- Stands at the front of a floor dock and holds the charging head that a mobile robot drives up beside.
- Datum: floor level at the middle of its length; x along it, z up, mm.
- Charging head: 160 × 100, 53 deep, 0.65 kg, on the robot's side; M5 screws from behind at x −110 and 10, z 133 and 163.
- Foot: a 15 × 15 bar behind it on the floor, M5 screws at z 7.5, x 0, ±100 and ±200.
- The robot's own head passes 10 in front. A robot that comes in askew may push the head back with 67 N.
- The whole dock weighs 7 kg and is carried by hand to its place, where four 6 mm anchors hold it to the floor.
- Dry indoor floor. 300 a year.

The head must keep its place when the robot pushes it, since the two heads work across only 10 mm. The plate stands like a cantilever on its foot bar. 67 N acts 133 mm above the bar, which gives 8.9 N m on a section 500 × 3 mm: 12 MPa, with about 0.7 mm of movement at the head. So a flat 3 mm sheet of 5052 is stiff enough without folds or braces.

The 500 mm length gives the bar's five screws their spread and makes the plate stiff. Its height, 346 mm, leaves room above the head for two hand grips, 82 × 28 mm, centred 185 mm to either side. They let one person carry the 7 kg with both hands.

Laser cutting makes the outline and all openings, including two upright slots, 126 × 5.5 mm, above the head. Hands hold this piece, so outline, grips and slots get a chamfer on a router. The top corners are rounded to R30, the bottom ones to R3.

CAD program (CadQuery, mm):

```python
"""Dock upright, drawn lying flat: x along it, y up from the floor (the brief's z), z from the charging head's side to the back. The 0.3 mm chamfers are not drawn."""

import cadquery as cq

SIDES = (-1, 1)
CORNERS = [(a, b) for a in SIDES for b in SIDES]
CLEAR = {2.5: 2.9, 3: 3.4, 4: 4.5, 5: 5.5, 6: 6.6}
HEAD_Y = -50
HEAD_Z = 148
HEAD_HOLES = [(a * 60, b * 15) for a, b in CORNERS]
DOCK_T = 3
DOCK_LENGTH = 500
DOCK_HIGH = 346
DOCK_R = 30
DOCK_BAR = 15
GRIP_Y, GRIP_Z, GRIP = 185, 314, (82, 28)
DOCK_SLOT_YS, DOCK_SLOT_Z, DOCK_SLOT = (-100, -56), 267, (126, 5.5)
UPRIGHT_SCREW_YS = (-200, -100, 0, 100, 200)

upright = (
    cq.Workplane("XY")
    .box(DOCK_LENGTH, DOCK_HIGH, DOCK_T, centered=(True, False, False))
    .edges("|Z and <Y")
    .fillet(3)
    .edges("|Z and >Y")
    .fillet(DOCK_R)
)

upright = (
    upright.pushPoints([(b * GRIP_Y, GRIP_Z) for b in SIDES])
    .slot2D(*GRIP)
    .cutBlind(DOCK_T)
    .pushPoints([(y, DOCK_SLOT_Z) for y in DOCK_SLOT_YS])
    .slot2D(*DOCK_SLOT, angle=90)
    .cutBlind(DOCK_T)
    .pushPoints([(y, DOCK_BAR / 2) for y in UPRIGHT_SCREW_YS] + [(HEAD_Y + y, HEAD_Z + z) for y, z in HEAD_HOLES])
    .circle(CLEAR[5] / 2)
    .cutBlind(DOCK_T)
)

result = upright
```
